- Supports the free side of the bending joint in a rover's wrist, opposite the servo that turns it. It stands still while the hand swings 90° each way.
- Datum: the outer face of the printed nylon wrist housing, on the joint's axis.
- Housing: 6 mm wall with a 12.03 mm bore; a servo's rear face lies directly behind it. Screw heads 9 mm across lie flush on a 30 mm circle round the bore.
- Bearing: 6802, 15 x 24 x 5 mm, from 1 to 6 mm outside the datum, carried by the swinging side. Its inner ring is 17.9 mm across.
- Load: 100 N across the pin, 300 N in a bump.
- Dust and damp. One a year.

A bearing cannot run on a printed nylon stub, so this is a small turned pin in stainless 303, which needs no coating on its seat.

It has three steps. A 12 mm spigot, 5.5 mm long, is glued into the housing's bore and stops 0.5 mm short of the servo. In a bump it presses on the nylon with about 300 / (12 × 5.5) = 4.5 MPa. The load's overhang adds up to 6 × 300 × 6.25 / (12 × 5.5²) = 31 MPa at the spigot's ends if the collar takes no share, which is close to what nylon bears, so this seat is to be tested.

A collar 17.5 mm across and 1 mm thick rests on the housing and sets the bearing's distance. It stays within the inner ring's 17.9 mm, so it cannot rub on the seal, and inside the screw heads.

The 15 mm journal is as long as the bearing, 5 mm. Its middle is only 3.5 mm from the wall, so the pin hardly bends.

CAD program (CadQuery, mm):

```python
"""Idler pin. z runs outward along the joint's axis; the housing's outer face, the datum, is at z = 37, and the servo's rear face at z = 31."""

import cadquery as cq

WRIST_REAR = 31
CHEEK_Z = 38

IDLER_SPIGOT = 12
EDGE = 0.3

spigot = (
    cq.Workplane("XY", origin=(0, 0, WRIST_REAR + 0.5))
    .circle(IDLER_SPIGOT / 2)
    .extrude(CHEEK_Z - 1 - (WRIST_REAR + 0.5))
    .faces("<Z").edges().chamfer(EDGE)
)

flange = (
    cq.Workplane("XY", origin=(0, 0, CHEEK_Z - 1))
    .circle(17.5 / 2)
    .extrude(1)
    .faces("|Z").edges().chamfer(EDGE)
)

# carries a 6802 bearing
journal = (
    cq.Workplane("XY", origin=(0, 0, CHEEK_Z))
    .circle(15 / 2)
    .extrude(5)
    .faces(">Z").edges().chamfer(EDGE)
)

result = flange.union(spigot).union(journal)
```
